This table swings a cold saw's column and blade 45° one way and 60° the other, under a bar that lies still on its top, 30 mm above the bed, with up to 100 kg. It turns on the bed's greased face and in a 60 mm bush in a hub 45 mm deep, with a keeper bolted on below; the bed also has a ring-shaped recess 9 mm deep, from 49 to 141 mm off the pivot, and the fence's feet stand 190 mm to either side. The 350 × 2.5 mm blade dips 27 mm below the top, centred 85 mm in front of the pivot, and the column's foot covers 94 to 246 mm behind it, 197 mm right to 56 mm left, around a 16 mm lock bolt 213 mm back and 28 mm right, and is held by four M12 screws and two 8 mm dowels; 150 a year, in coolant.

The blade's slot decides the section. It is 10 mm wide and 26 mm deep, and 28 mm deep over a length of 76 mm under the blade's lowest point, where 1 mm stays free. Of a 30 mm plate that would leave only 2 to 4 mm. So a ring 8 mm deep, from 50 to 140 mm off the pivot, hangs into the bed's recess and leaves 10 mm of iron under the deepest part there.

The disc is 374 mm across, 3 mm clear of the fence's feet, with a tail in the outline of the column's foot. The spigot is 45.1 mm long, 0.1 mm more than the hub, so the table still turns when the keeper is bolted tight.

Such a shape suits grey iron, cast in sand. It is poured face down, because slag and gas rise away from the work surface, and stress-relieved so that the turned faces stay flat. Degree marks are cut into the top at the rim.

The model, in FreeCAD:

```python
"""Turntable.

The origin lies on the floor under the pivot, 1105 mm below the bed's top; x runs to the back and y to the left, and the fence's face stands at x = 0."""

import math
import FreeCAD as App
import Part
from FreeCAD import Vector

BED_TOP = 1105
TABLE_TOP = 1135
TABLE_R, GROOVE, GROOVE_DEEP = 187, 10, 26
DISH_LONG, DISH_DEEP = 76, 28  # of the groove, under the spindle
WEB_R = (50, 140)
WEB_DEEP = 8
PIVOT_D = 60
PIVOT_LONG = 45
PIVOT_PLAY = 0.1
TICK_R, TICK_DEEP, TICK_LONG = TABLE_R - 2, 0.3, {15: 12, 5: 8, 1: 5}  # by the degrees between them
MARK_R, MARK_TURN, MARK_D, MARK_H = TABLE_R - 0.5, 200, 2, 9  # an index on the turntable's rim
MITRE_RANGE = (-45, 60)
LOCK_R = 215
LOCK_ANGLE = -sum(MITRE_RANGE) / 2
COLUMN_X = (48, 243)
COLUMN_Y = (-197, 56)
THROAT_Y = (-36, 30)
COLUMN_BACK = [(COLUMN_X[1], COLUMN_Y[0], 6), (COLUMN_X[1] + 3, THROAT_Y[0], 20), (COLUMN_X[1] + 1, COLUMN_Y[1], 6)]
PILLAR = [(173, -143, 6), (174, -168, 6), (189, -186, 6)]  # stays behind the fence's face at -45 degrees
FOOT = [(95, -65, 6), *PILLAR, *COLUMN_BACK, (138, COLUMN_Y[1], 6)]  # from the table's edge round to it again
FOOT_DOWELS = [(112, 5), (222, -135)]
FOOT_SCREWS = [(142, -92), (216, -177), (222, 39), (152, 39)]
SPINDLE_X = -85
PZ = Vector(0, 0, 1)
NZ = Vector(0, 0, -1)
TIGHT = 0.02  # off a bore that a pin, bush or bearing is pressed into
RUNNING = 0.06  # off the diameter of a shaft that turns or slides
DRAFT = 1.5
BIG_STOCK = 4


def polar(r, angle, about=(0, 0)):
    return about[0] + r * math.cos(math.radians(angle)), about[1] + r * math.sin(math.radians(angle))


def drill(points, way, d, depth):
    return [Part.makeCylinder(d / 2, depth, Vector(*p), way) for p in points]


def joined(runs):
    """A closed wire through runs of one point, or of three points on an arc."""
    edges = []
    for run, following in zip(runs, runs[1:] + runs[:1]):
        if len(run) == 3:
            edges.append(Part.Arc(*run).toShape())
        if run[-1].distanceToPoint(following[0]) > 1e-6:
            edges.append(Part.LineSegment(run[-1], following[0]).toShape())
    return Part.Wire(edges)


def corner(before, at, after, z, inset=0):
    """The run at a corner (x, y) or (x, y, corner radius) of a counterclockwise outline; inset draws a rounded one in."""
    p = Vector(at[0], at[1], z)
    if len(at) < 3:
        return [p]
    r = at[2]
    u = (Vector(before[0], before[1], z) - p).normalize()
    v = (Vector(after[0], after[1], z) - p).normalize()
    half = u.getAngle(v) / 2
    middle = (u + v).normalize()
    centre = p + middle * (r / math.sin(half))
    start = (p + u * (r / math.tan(half)) - centre).normalize()
    end = (p + v * (r / math.tan(half)) - centre).normalize()
    hollow = u.cross(v).z > 0
    rounding = r + inset if hollow else r - inset
    return [centre + way * rounding for way in (start, middle * -1, end)]


def outline(points, z):
    """A face through (x, y) or (x, y, corner radius)."""
    count = len(points)
    return Part.Face(joined([corner(points[i - 1], points[i], points[(i + 1) % count], z) for i in range(count)]))


def nook(inner, outer, side, z, inset, r=6):
    """The run that rounds the nook between the foot's edge and the table's rim, from edge to rim."""
    along = Vector(outer[0] - inner[0], outer[1] - inner[1], 0).normalize()
    out = Vector(-along.y, along.x, 0) * side
    h = Vector(inner[0], inner[1], 0).dot(out) + r
    centre = out * h + along * math.sqrt((TABLE_R + r) ** 2 - h ** 2)
    to_edge = out * -1
    to_rim = (centre * -1).normalize()
    middle = (to_edge + to_rim).normalize()
    return [centre + way * (r + inset) + Vector(0, 0, z) for way in (to_edge, middle, to_rim)]


def plan(z):
    """The table and its foot at a height, with the draft from the top of the casting."""
    inset = (TABLE_TOP + BIG_STOCK - z) * math.tan(math.radians(DRAFT))
    foot = [corner(*FOOT[i - 1:i + 2], z, inset) for i in range(1, len(FOOT) - 1)]
    back = nook(FOOT[-1], FOOT[-2], 1, z, inset)
    front = nook(FOOT[0], FOOT[1], -1, z, inset)[::-1]
    rim = [back[-1], Vector(inset - TABLE_R, 0, z), front[0]]
    return joined([*foot, back, rim, front])


def turned(points):
    """An outline in (radius, z), revolved about z."""
    corners = [Vector(r, 0, z) for r, z in points]
    return Part.Face(Part.makePolygon(corners + corners[:1])).revolve(Vector(0, 0, 0), PZ, 360)


LOCK_AT = polar(LOCK_R, LOCK_ANGLE)
PIVOT_END = BED_TOP - PIVOT_LONG - PIVOT_PLAY
SPIGOT = [(PIVOT_D / 2 - 1, PIVOT_END), ((PIVOT_D - RUNNING) / 2, PIVOT_END + 2), ((PIVOT_D - RUNNING) / 2, BED_TOP)]
UNDERSIDE = [*SPIGOT, (WEB_R[0], BED_TOP), *[(r, BED_TOP - WEB_DEEP) for r in WEB_R]]
BLADE_GROOVE = [(12, GROOVE / 2, GROOVE / 2 - 0.01), (25 - TABLE_R, GROOVE / 2), (-TABLE_R, 13)]  # one side of it


def tick_long(mitre):
    return next(long for step, long in TICK_LONG.items() if mitre % step == 0)


table = Part.makeLoft([plan(BED_TOP), plan(TABLE_TOP)], True, True)
inside = BED_TOP + BIG_STOCK / 2
table = table.fuse(turned([(0, PIVOT_END), *UNDERSIDE, (WEB_R[1], inside), (0, inside)])).removeSplitter()

groove = outline(BLADE_GROOVE + [(p[0], -p[1], *p[2:]) for p in BLADE_GROOVE[::-1]], TABLE_TOP - GROOVE_DEEP)
table = table.cut(groove.extrude(Vector(0, 0, GROOVE_DEEP)))

half, r = (DISH_LONG - GROOVE) / 2, GROOVE / 2
dish = joined([
    [Vector(SPINDLE_X + half, -r, TABLE_TOP), Vector(SPINDLE_X + half + r, 0, TABLE_TOP), Vector(SPINDLE_X + half, r, TABLE_TOP)],
    [Vector(SPINDLE_X - half, r, TABLE_TOP), Vector(SPINDLE_X - half - r, 0, TABLE_TOP), Vector(SPINDLE_X - half, -r, TABLE_TOP)],
])
table = table.cut(Part.Face(dish).extrude(Vector(0, 0, -DISH_DEEP)))

holes = drill([(x, y, TABLE_TOP) for x, y in FOOT_SCREWS], NZ, 12, TABLE_TOP - BED_TOP)  # M12
holes += drill([(x, y, TABLE_TOP) for x, y in FOOT_DOWELS], NZ, 8 - TIGHT, TABLE_TOP - BED_TOP + WEB_DEEP)
holes += drill([(*LOCK_AT, TABLE_TOP)], NZ, 16.5, TABLE_TOP - BED_TOP)
holes += drill([(0, 0, PIVOT_END)], PZ, 12, 26)  # M12
holes += drill([(*polar(MARK_R, MARK_TURN), BED_TOP)], PZ, MARK_D, MARK_H)
table = table.cut(holes).removeSplitter()

vee = Part.Face(Part.makePolygon([
    Vector(-TICK_DEEP, TICK_R, TABLE_TOP),
    Vector(0, TICK_R, TABLE_TOP - TICK_DEEP),
    Vector(TICK_DEEP, TICK_R, TABLE_TOP),
    Vector(-TICK_DEEP, TICK_R, TABLE_TOP),
]))
ticks = []
for mitre in range(MITRE_RANGE[0], MITRE_RANGE[1] + 1):  # read at the fence's face
    tick = vee.extrude(Vector(0, -tick_long(mitre), 0))
    tick.rotate(Vector(0, 0, 0), PZ, -mitre)
    ticks.append(tick)
table = table.cut(ticks)

result = table
Part.show(result)
```
